- Turns a handwheel's rotation into the lift of a non-turning stem, in a hand-operated chemical diaphragm valve. We need 5,000 a year.
- Heights run upward from the underside of the bonnet's bearing hub.
- Hub: 8 mm thick, bore 20.4 mm, narrowing to 20.2 mm at the top. The part enters from below.
- PTFE thrust ring under the hub: 20.4 mm inside, 29 mm outside, 1 mm thick.
- Two retainer halves above the hub, from 8.3 to 12.3 mm, bore 16.2 mm, stop the part dropping.
- Wheel: hexagon socket from 13.5 to 26 mm, 17.2 mm across flats, narrowing to 16.9 mm.
- Stem: greased stainless, M12 x 1.75 left-hand. When shut, its 14 mm hexagonal stop faces stand at -12 and 26.5 mm; they must land after 8 mm up or 1 mm down.
- Room under the hub: 33 mm across, down to -4.3 mm.
- Loads: 4 N m from the wheel, 2,100 N upward on the thrust ring.
- Surroundings: acid and ammonia fumes, beside liquid at up to 100 °C.

The stem's stops fix the length: their faces are 38.5 mm apart and travel 9 mm, so the nut is 29.5 mm long, from -4 to 25.5 mm.

- **Material:** PEEK keeps most of its strength at 100 °C and does not gall on a stainless stem. Strong sulphuric acid attacks it, but here it meets only fumes.
- **Thread:** M12 x 1.75, left-hand, right through. Counting half the pitch cylinder, 2,100 N / (π × 10.86 × 29.5 / 2) is 4.2 MPa in shear.
- **Flange:** 29 mm across, to back the whole thrust ring, and 3 mm thick. Taken as a cantilever, its root sees 2,100 × 2.5 × 6 / (π × 20 × 3²) = 56 MPa in bending, against a yield near 95 MPa at 20 °C; hot, it needs a test.
- **Journal:** 20 mm, which runs freely in the hub.
- **Groove:** 16 mm across and 4.2 mm wide for the 4 mm retainers. It leaves 2 mm of wall outside the thread, where 4 N m gives about 7 MPa.
- **Hexagon:** 17 mm across flats and 12 mm long. Its 19.6 mm corners pass up through the hub.

The blank is moulded with its hexagon. Journal, thrust face, groove and thread are then cut in one chucking, so they run true.

The model, in OpenSCAD:

```openscad
// Drive nut. Turns in the bonnet's hub, between its own flange and the retainer halves. Its hexagon is longer than the handwheel could ever rise: a cap on the stem stops the wheel after 9.3 mm at most.
// The model stands on the nut's underside, 4 mm below the hub's. ROOF_Z, BEARING_Z, NUT_Z, NUT_TOP and RETAINER_Z are heights in the whole valve, where the hub's underside is at 81.

$fn = 96;

BORE_DRAFT = 0.6;
PLAY = 0.2;  // the groove's extra width, under the retainers
ROOF_Z = 89;
BEARING_Z = 81;
SCREW_D = 12;
NUT_Z = 77;
NUT_TOP = 106.5;
NUT_R = 10;
NUT_FLANGE_R = 14.5;
NUT_AF = 17;
NUT_HEX_H = 12;
THRUST_T = 1;
END_PLAY = 0.3;
GROOVE_R = 8;
RETAINER_H = 4;
RETAINER_Z = ROOF_Z + END_PLAY;

eps = 0.01;

top = NUT_TOP - NUT_Z;
groove = RETAINER_Z - NUT_Z;
flange = BEARING_Z - THRUST_T - NUT_Z;
hexagon = top - NUT_HEX_H;

// A hexagonal prism, af across the flats at its foot, drawn in by the draft.
module drafted_hexagon(af, h, draft) {
    cylinder(h = h, r1 = af / 2 / cos(30), r2 = (af / 2 - h * tan(draft)) / cos(30), $fn = 6);
}

difference() {
    union() {
        rotate_extrude()
            polygon([
                [0, 0], [NUT_FLANGE_R - 0.05, 0], [NUT_FLANGE_R, flange], [NUT_R, flange],
                [NUT_R, groove - PLAY], [GROOVE_R, groove - PLAY],
                [GROOVE_R, groove + RETAINER_H], [NUT_R, groove + RETAINER_H],
                [NUT_R, hexagon], [0, hexagon]
            ]);
        translate([0, 0, hexagon])
            drafted_hexagon(NUT_AF, NUT_HEX_H, BORE_DRAFT);
    }
    translate([0, 0, -eps])
        cylinder(h = top + 2 * eps, d = SCREW_D);
}
```
